- First gear of a robot's swivel drive, on the motor's shaft.
- Datum: the motor's mounting face; distances run along the shaft.
- Shaft: 22 mm, plain from 27 to 49 mm, with a 6 × 6 × 18 mm key sunk 3.5 mm, an M8 thread in its end and a collar at 27 mm.
- Mating wheel: 90 teeth, module 2, 20° pressure angle, 20 mm wide from 28 to 48 mm, on an axis 110 mm away.
- The motor goes in with the pinion on, through a 48 mm hole.
- Torque 9.55 N m lasting, 28.7 N m peak, both ways; up to 3,740 rpm.
- Runs in grease.
- 300 a year.

Centre distance and wheel settle the teeth: 220 / 2 − 90 = 20 of module 2. The tips measure 44 mm and pass the 48 mm hole with 2 mm all round.

The gear is 22.5 mm wide, 0.5 mm more than the length of the plain shaft. It overlaps the wheel by 1 mm at the collar's end and by 1.5 mm at the other, and needs no separate hub: the collar stops it on one side, and a washer and M8 screw clamp it on the other. If gear and shaft both ended at 49 mm, the washer could seat on the shaft and leave the gear loose. With the gear 0.5 mm proud the washer meets it first, even if both lengths are 0.2 mm off. The drive's designer is asked for a washer of 28 × 3 mm, which reaches 2.5 mm past the bore's chamfer; one of 24 mm would reach only 0.5 mm past it.

At peak the tooth force is 28.7 / 0.020 = 1,430 N, or roughly 110 MPa at the root. Wear over many reversals matters more, so it is 16MnCr5, turned, hobbed, broached for the key, case-hardened, and ground in the bore to run true. Between keyway and tooth root 3.5 mm of steel remain. Each tooth is thinned by 0.08 mm for backlash.

The part in build123d (millimetres):

```python
"""Swivel pinion. The motor's mounting face is z = 101, and its shaft points to -z."""

import math
from collections import namedtuple
from functools import cache
from build123d import *

LEAD_IN = 0.5


def sin(degrees):
    return math.sin(math.radians(degrees))


def cos(degrees):
    return math.cos(math.radians(degrees))


def broken(profile, edge=LEAD_IN):
    """A profile of (diameter, z) as corners (radius, z), counter-clockwise, with a lead-in on each square outer edge. A third number is that corner's own chamfer."""
    points = [(p[0] / 2, p[1], p[2] if len(p) > 2 else None) for p in profile]
    if sum(a[0] * b[1] - b[0] * a[1] for a, b in zip(points, points[1:] + points[:1])) < 0:
        points.reverse()
    corners = []
    for before, (r, z, own), after in zip(points[-1:] + points[:-1], points, points[1:] + points[:1]):
        a, b = Vector(before[0] - r, before[1] - z), Vector(after[0] - r, after[1] - z)
        square = r > 0 and abs(a.dot(b)) < 1e-6 and b.cross(a).Z > 0 and min(a.length, b.length) > 2.5 * edge
        size = own if own is not None else edge * square
        corners += [(r + v.X * size, z + v.Y * size) for v in (a.normalized(), b.normalized())] if size else [(r, z)]
    return corners


def half_section(profile, edge=LEAD_IN):
    """The sketch that is revolved about z."""
    return Face(Wire.make_polygon([(r, 0, z) for r, z in broken(profile, edge)]))


def block(x0, x1, y0, y1, z0, z1, at=Location()):
    return at * Solid.make_box(x1 - x0, y1 - y0, z1 - z0, Plane((x0, y0, z0)))


Key = namedtuple("Key", "w h length depth")
KEY_6 = Key(6, 6, 18, 3.5)


def key_top(key, d):
    return d / 2 - key.depth + key.h + 0.2


def hub_keyway(key, d, z0, z1):
    return block(0, key_top(key, d), -key.w / 2, key.w / 2, z0, z1)


Gear = namedtuple("Gear", "module teeth z0 z1")
BACKLASH = 0.08  # off each tooth


def tip(gear):
    return gear.module * (gear.teeth + 2)


def half_tooth(module, teeth, r):
    """Half the angle that an involute tooth of 20 degrees takes up at a radius."""
    pitch = module * teeth / 2

    def involute(radius):
        angle = math.acos(min(1, pitch * cos(20) / radius))
        return math.tan(angle) - angle

    return math.degrees(math.pi / 2 / teeth - BACKLASH / 2 / pitch + involute(pitch) - involute(r))


def tooth_spaces(gear):
    """The ring that a hob takes out of a blank; a tooth stands on +x."""
    pitch = gear.module * gear.teeth / 2
    root, top = pitch - 1.25 * gear.module, pitch + gear.module
    low = max(root, pitch * cos(20))
    flank, edges = (low, (low + top) / 2 - 0.15 * (top - low), top), []

    def point(r, side, k):
        angle = 360 * k / gear.teeth + side * half_tooth(gear.module, gear.teeth, r)
        return Vector(r * cos(angle), r * sin(angle), gear.z0)

    for k in range(gear.teeth):
        edges += [Edge.make_three_point_arc(*(point(r, side, k) for r in flank)) for side in (-1, 1)]
        edges += [Edge.make_line(point(root, side, k), point(low, side, k)) for side in (-1, 1) if low > root]
        edges += [Edge.make_line(point(top, -1, k), point(top, 1, k)), Edge.make_line(point(root, 1, k), point(root, -1, k + 1))]
    rim = Wire.make_circle(top + 1, Plane.XY.offset(gear.z0))
    return Solid.extrude(Face(rim, [Wire(edges)]), (0, 0, gear.z1 - gear.z0))


Motor = namedtuple("Motor", "square corners flange pilot circle screw body length shaft reach nose key tap rotor")
MOTOR1 = Motor(130, 166, 12, 110, 145, 8, 145, 185, 22, 49, 22, KEY_6, 8, (72, 75))
PINION1 = Gear(2, 20, 51.5, 74)  # 0.5 proud of the shaft's end, so that the washer clamps the gear


def blank(gear, bore):
    return [(bore, gear.z0), (tip(gear), gear.z0, 0), (tip(gear), gear.z1, 0), (bore, gear.z1)]


@cache
def make_spur_gear(gear, bore, key):
    with BuildPart() as wheel:
        revolve(half_section(blank(gear, bore)), Axis.Z)
        add([tooth_spaces(gear), hub_keyway(key, bore, gear.z0, gear.z1)], mode=Mode.SUBTRACT)
    return wheel.part


def point(at):
    return [round(v, 3) for v in at.position]


result = make_spur_gear(PINION1, MOTOR1.shaft, MOTOR1.key)
```
